At seven pivots of a robot arm, a cap holds the inner ring of a taper roller bearing on its pin. Taking the ring's outer face as datum, the 60 mm ground pin end stands 2.9 mm proud; at six pivots a shim of about 2.1 mm, ground to suit, lies on it and sets the preload. The pin end has six M6 threads on a 46 mm circle and, at those six pivots, a central grease way. At four pivots a lip seal for a 70 mm shaft runs on the cap, between 1 and 7 mm from the datum. At two others a sleeve on the ring carries the datum face, and the cap sits in a 70 mm bore. At peak load the taper pushes the ring against the cap with about 15 kN, the joints swing slowly in a wet hall, and 700 caps are used a year.

One turned disc does three jobs here: clamp, seal track and grease inlet. It is 69.97 mm across, so it suits the seal and slips into the 70 mm bores, and 11 mm high, which leaves 4 mm beyond the seal. A recess 60.03 mm across and 5 mm deep centres it on the pin; At six pivots 2.9 mm of pin and 2.1 mm of shim fill that depth, so rim and floor bear together. The remaining web is 6 mm thick. It takes six M6 screws, which carry 15 kN at about 125 MPa, and a central M6 thread for a grease nipple. At the seventh pivot there is no shim: the floor stands 2.1 mm clear of the pin, and the screws bend the web. Class 12.9 screws at full torque, some 15 kN each, would take it past 500 MPa and dish it, as C45 yields at about 340 MPa. There they get only 4 N m, which still clamps with about 20 kN in all and keeps the web near 160 MPa. I choose C45 because the rim can be induction hardened and ground for the seal lip, while the outer face is only painted.

The model, in CadQuery:

```python
"""Pivot cap."""

import cadquery as cq

EDGE = 0.6
FIT = 0.03
CLEAR = {3: 3.4, 4: 4.5, 5: 5.5, 6: 6.6, 8: 9, 10: 11, 12: 13.5, 16: 17.5, 20: 22}
SMALL_BEARING = (60, 85, 17, 14)  # bore, outer, width, cup
SMALL_SEAL = (70, 85, 6)
GREASE_NIPPLE_D = 6  # thread, major diameter
LAND = SMALL_SEAL[0]
CAP_H, CAP_RECESS = 11, 5  # a cap centres on the ground end of its pin; the outer seal runs on its rim

result = (
    cq.Workplane("XY")
    .circle((LAND - FIT) / 2)
    .extrude(CAP_H)
    .edges("%CIRCLE")
    .chamfer(EDGE)
    # recess, with a lead-in chamfer at its mouth
    .faces("<Z")
    .workplane()
    .hole(SMALL_BEARING[0] + FIT, CAP_RECESS)
    .faces("<Z")
    .edges(cq.selectors.RadiusNthSelector(0))
    .chamfer(EDGE)
    # bolt circle and grease nipple
    .faces(">Z")
    .workplane()
    .polarArray(46 / 2, 0, 360, 6)
    .hole(CLEAR[6])
    .faces(">Z")
    .workplane()
    .hole(GREASE_NIPPLE_D)
)
```
